- Job: the upright that carries the neck and head of an animatronic dinosaur above its base. Two a year, for indoor use.
- Datum: centre of the foot, on top of a 40 mm wide base rail.
- Below: four M5 screws stand 16.5 mm out of the rail, on a 20 mm square.
- Left and right: two plates, 40 mm apart inside, hold the neck's pivot. Each has four 5.5 mm holes, 10 mm either side of the centreline, at heights of 106 and 299 mm.
- Front and back: angle brackets at the foot have M5 holes 18 mm up, 10 mm either side of the centreline.
- Load at the foot: 80 N m forward, or 32 N m sideways together with 30 N m of twist.

The plates, brackets and foot screws all sit 10 mm off the centreline. That is the slot and core-hole pattern of a standard 40 x 40 profile with two slots in each face, so I saw the post from that in 6063-T6. The slots take M5 nuts at any height, and no side holes need drilling.

It is 304 mm long. The upper screws sit at 299 mm and their nuts reach 5 mm further, so they end flush with the top.

The four 4.2 mm core holes already suit an M5 thread. I tap them 20 mm deep at the foot, which leaves 3.5 mm beyond the screws. Under 80 N m the rear screws pull about 1.2 kN each. The section's second moment is about 1.2 x 10⁵ mm⁴, so bending gives 80 N m x 20 mm / 1.2 x 10⁵ mm⁴, or about 13 MPa. Stiff joints matter more here than a heavier section.

The model, in CadQuery:

```python
"""Post, z up. The origin is at mid-length, so the foot, the brief's datum, is at z = -152."""

import cadquery as cq

RAIL = 40
SLOT_AT, SLOT_MOUTH, SLOT_LIP, SLOT_WIDTH, SLOT_DEPTH, CORE_HOLE = 10, 6, 2, 11.5, 6, 4.2
HOLLOW_LONG, HOLLOW_WIDE = 24, 10
POST_LENGTH = 304
POST_TAP = 20


def core_bars(d, z0, z1):
    return (
        cq.Workplane("XY", origin=(0, 0, z0))
        .rarray(2 * SLOT_AT, 2 * SLOT_AT, 2, 2)
        .circle(d / 2)
        .extrude(z1 - z0)
    )


def rail(length):
    """The T-slot profile."""
    face, lip, floor = RAIL / 2, RAIL / 2 - SLOT_LIP, RAIL / 2 - SLOT_DEPTH
    half = [(face + 1, SLOT_MOUTH / 2), (lip, SLOT_MOUTH / 2), (lip, SLOT_WIDTH / 2), (lip - 1, SLOT_WIDTH / 2), (floor, SLOT_WIDTH / 2 - (lip - 1 - floor))]
    slot = (
        cq.Workplane("XY")
        .polyline(half + [(x, -y) for x, y in half[::-1]])
        .close()
        .extrude(length / 2, both=True)
    )
    hollow = cq.Workplane("XY").box(HOLLOW_LONG, HOLLOW_WIDE, length).edges("|Z").fillet(2)

    part = cq.Workplane("XY").box(RAIL, RAIL, length).edges("|Z").fillet(1.5)
    for angle in (0, 90, 180, 270):
        for y in (-SLOT_AT, SLOT_AT):
            part = part.cut(slot.translate((0, y, 0)).rotate((0, 0, 0), (0, 0, 1), angle))
    for angle in (0, 90):
        part = part.cut(hollow.rotate((0, 0, 0), (0, 0, 1), angle))
    return part.cut(core_bars(CORE_HOLE, -length / 2, length / 2))


result = rail(POST_LENGTH).cut(core_bars(5, -POST_LENGTH / 2, POST_TAP - POST_LENGTH / 2))
```
